To park a swinging arm, a disc on its upright spindle must hold 300 N m while a caliper squeezes it with 3.7 kN between two linings, each 24 mm wide radially and 70 mm long, with friction of 0.4 and only 0.5 mm of clearance a side when released. The spindle offers an 89.7 mm spigot and four M8 threads on a 110 mm circle; under the disc lie eight M8 socket screws with 13 mm heads, at (±80, ±25) and (±25, ±80) mm from the axis, in a frame turned 20° from the spindle's threads, which must be tightened from above with the disc already in place. It works indoors, and the yearly need is 120.

Two linings with 3,700 N and friction of 0.4 need a mean radius of 300 / (2 × 3,700 × 0.4) = 101 mm. A 250 mm disc puts the middle of the linings at 112 mm and holds about 330 N m.

With 0.5 mm of clearance a side, a wavy disc would drag. I laser-cut it from 6 mm C45 plate and grind both faces, which leaves 5.6 mm. It is blackened, since paint would come off under the linings. The blackening's oil is washed off both faces before the disc is fitted, as oily linings would not reach a friction of 0.4.

A 90 mm bore centres it on the spigot, and four 9 mm holes take its own screws. Eight 16 mm holes let the 13 mm screw heads and their key through. Their outer edges lie 92 mm from the axis, inside the linings' track, which begins at 100 mm.

CAD program (build123d, mm):

```python
"""Slew brake disc."""

import math
from build123d import *

COLUMN_TURN = 20  # the frame of the eight screws under the disc, against the spindle's threads
CLEAR = {4: 4.5, 5: 5.5, 6: 6.6, 8: 9, 10: 11, 12: 13.5, 16: 17.5}


def circle_of(pcd, count, start=0):
    return [(pcd / 2 * math.cos(a), pcd / 2 * math.sin(a)) for a in (math.radians(start + 360 * k / count) for k in range(count))]


def corners_of(x, y):
    return [(-x, -y), (x, -y), (x, y), (-x, y)]


HOUSING_SCREWS = [p for a, b in corners_of(80, 25) for p in ((a, b), (b, a))]
DISC_SCREWS = circle_of(110, 4, 0)
SLEW_DISC = 250
DISC_T = 5.6
DISC_PILOT = 90
CUT = Mode.SUBTRACT


def holes(points, d):
    with Locations(*points):
        Circle(d / 2, mode=CUT)


with BuildPart() as disc:
    with BuildSketch():
        Circle(SLEW_DISC / 2)
        holes([(0, 0)], DISC_PILOT)
        holes(DISC_SCREWS, CLEAR[8])
        with Locations(Rot(0, 0, COLUMN_TURN)):
            holes(HOUSING_SCREWS, 16)  # the eight screws under the disc go in through these
    extrude(amount=DISC_T)

result = disc.part
```
